- The pivot on which a grinder's workhead is turned by up to 30 degrees for grinding tapers.
- Datum: the flat joint between the cross slide below and the workhead above, both of grey iron.
- The slide has a bore of 30 mm, 20 mm deep. The workhead has one of 30 mm, 19 mm deep, straight above it.
- The pin stays in the slide when the workhead is lifted off. The workhead must turn freely on it by hand, with no more than about 0.05 mm of play.
- The workhead's weight has to rest on the flat joint, never on the pin. It is lowered onto the pin by crane.
- Two clamp bolts hold the set angle. If they were slack, the pin would take the grinding force of 100 N sideways.
- Turned a few times a batch; fine grit and coolant can creep in.
- 20 needed a year.

Both bores are 30 mm, but one end must hold and the other must turn, so the pin has two diameters. The lower 19 mm is ground to 30.03 mm and pressed into the slide. The upper 19 mm is ground to 29.96 mm, which gives the workhead 0.04 mm of play.

The pin stands 18 mm out of the slide, 1 mm less than the workhead's bore is deep. The workhead therefore comes down on its flat sole before it can touch the pin's end.

The 30.03 mm end 1 mm below the joint, with 29.96 mm from there up. If they reached right up to the joint, a pin that stood only 0.1 mm proud would stop the workhead's 30 mm bore, and the weight would hang on the pin. The slide's bore is also closed at the bottom, and trapped air or oil could keep the pin from going right in. A flat 0.3 mm deep lets them out. It runs from the lower end up to the joint, because the gap of 0.02 mm round the 29.96 mm would choke it if it stopped with the pressed length.

Strength doesn't decide anything here: 100 N on 30 x 17 mm is 0.2 MPa. What matters is that the pin keeps its size, because wear would add to the play. I use 42CrMo4, hardened and then ground, so that grit marks it less.

Each end has a 1 mm chamfer. The lower one starts the press fit straight, and the upper one guides the workhead on as the crane lowers it. A plain turned pin needs no head or thread, since the press fit holds it.

The part in build123d (millimetres):

```python
"""Swivel pin."""

from build123d import *

Y = Vector(0, 1, 0)
Z = Vector(0, 0, 1)
ADD = Mode.ADD
PIVOT_D = 30


def outline(points):
    """A sketch through the corners (u, v) or (u, v, radius)."""
    area = sum(a[0] * b[1] - b[0] * a[1] for a, b in zip(points, [*points[1:], points[0]]))
    with BuildSketch() as sketch:
        Polygon(*[p[:2] for p in (points if area > 0 else points[::-1])], align=None)
        for u, v, *radius in points:
            if radius and radius[0]:
                fillet(sketch.vertices().sort_by_distance((u, v, 0))[0], radius[0])
    return sketch.sketch


def turn(profile, axis=Z, mode=ADD, at=(0, 0, 0)):
    """Revolves the corners (place along the axis, radius[, fillet]) about the axis through at."""
    plane = Plane(at, x_dir=axis, z_dir=Y if axis is Z else Z)
    revolve(plane.location * outline(profile), Axis(at, axis), mode=mode)


def steps(start, *lands, hole=0, edge=0):
    """A turned profile from start: each land is (diameter, where it ends); edge chamfers both ends."""
    points, place = [], start
    for d, end in lands:
        points, place = [*points, (place, d / 2), (end, d / 2)], end
    if edge:
        first, last = points[0][1], points[-1][1]
        points = [(start, first - edge), (start + edge, first), *points[1:-1], (place - edge, last), (place, last - edge)]
    return [(start, hole / 2), *points, (place, hole / 2)]


with BuildPart() as pin:
    turn(steps(-20, (PIVOT_D + 0.03, -1), (PIVOT_D - 0.04, 18), edge=1))  # the press fit ends below the joint
    with Locations(((PIVOT_D + 0.03) / 2 - 0.3, 0, -20)):  # a flat up to the joint lets out air and oil
        Box(1, 10, 20, align=(Align.MIN, Align.CENTER, Align.MIN), mode=Mode.SUBTRACT)

result = pin.part
```
